We need the ring that lines up two steel vacuum flanges, stops them at the right gap and carries a rubber O-ring round its outside.

Take the pipe axis and the joint's middle plane as datum. The flange faces must stop at ±1.95 mm. Behind each face is a recess 41.2 mm across and 2.5 mm deep, possibly with a sharp edge. The pipes are 40 mm inside and shouldn't be narrowed by more than 1 mm. Pipe axes must agree within 0.5 mm.

The free O-ring has a 42 mm bore and a 5 mm cord. It wants 2 to 5% stretch at nominal size, must stay on in handling, and comes off by hand. A 40.64 × 5.33 mm spare should also seat for short use. The ring must find its place before rubber touches.

The flanges press together with up to 2.2 kN. Expect 1e-8 mbar, 150 °C, monthly opening and either way round. Quantity: 20,000 a year, at low cost.

The section is a T: a 40 mm bore, a 41 mm sleeve that forms a lip at each end, and a 3.9 mm web as the stop. At 8 mm overall, the lips clear the recess floors by 0.45 mm. Lips at 41 +0/−0.1 mm keep the axes within 0.3 mm.

The groove root of 42.9 mm stretches the O-ring by 2.1%. Rims at 44 mm demand 4.8% before it can leave. The R2.7 arc also takes the thicker spare cord and holds no wash water.

The lip corner is R0.1, ending at the recess edge, so a centred flange seats flat. The shoulder over solid metal carries 2,200 N / 112 mm² = 20 MPa.

Stainless steel 304 resists scoring by the flanges better than aluminium does. Turning from tube wastes less than solid bar, and one chucking keeps lips, web and groove true to each other. The 0.5 mm lips are the price of a full bore: hold the ring gently.

The part in OpenSCAD (millimetres):

```openscad
// Centering ring.

$fn = 192;

BORE = 40;
HEIGHT = 8;
LIP_D = 41;  // ISO 2861 KF40: enters the flange's recess of 41.2 x 2.5
WEB_T = 3.9;  // ISO 2861 KF40: the metal stop between the flange faces
WEB_D = 44;
GROOVE_D = 42.9;  // at the root, where it stretches the O-ring by 2.1%
GROOVE_R = 2.7;  // cradles the cord, or the 5.33 cord of an AS568-326 spare
CORNER_R = 0.1;  // lip to shoulder; it ends within the 41.2 recess, so a sharp-edged flange seats flat
EDGE = 0.1;  // chamfer on bore, lips and web

// rectangle from the bore outwards, with chamfered corners
module band(d, height) {
    width = (d - BORE) / 2;
    translate([BORE / 2, -height / 2])
        hull() {
            translate([EDGE, 0]) square([width - 2 * EDGE, height]);
            translate([0, EDGE]) square([width, height - 2 * EDGE]);
        }
}

module section() {
    difference() {
        // corners between lips and shoulders
        offset(r = -CORNER_R) offset(delta = CORNER_R)
            union() {
                // sleeve with a lip at each end
                band(LIP_D, HEIGHT);
                // web
                band(WEB_D, WEB_T);
            }
        // groove for the O-ring
        translate([GROOVE_D / 2 + GROOVE_R, 0]) circle(GROOVE_R);
    }
}

rotate_extrude() section();
```
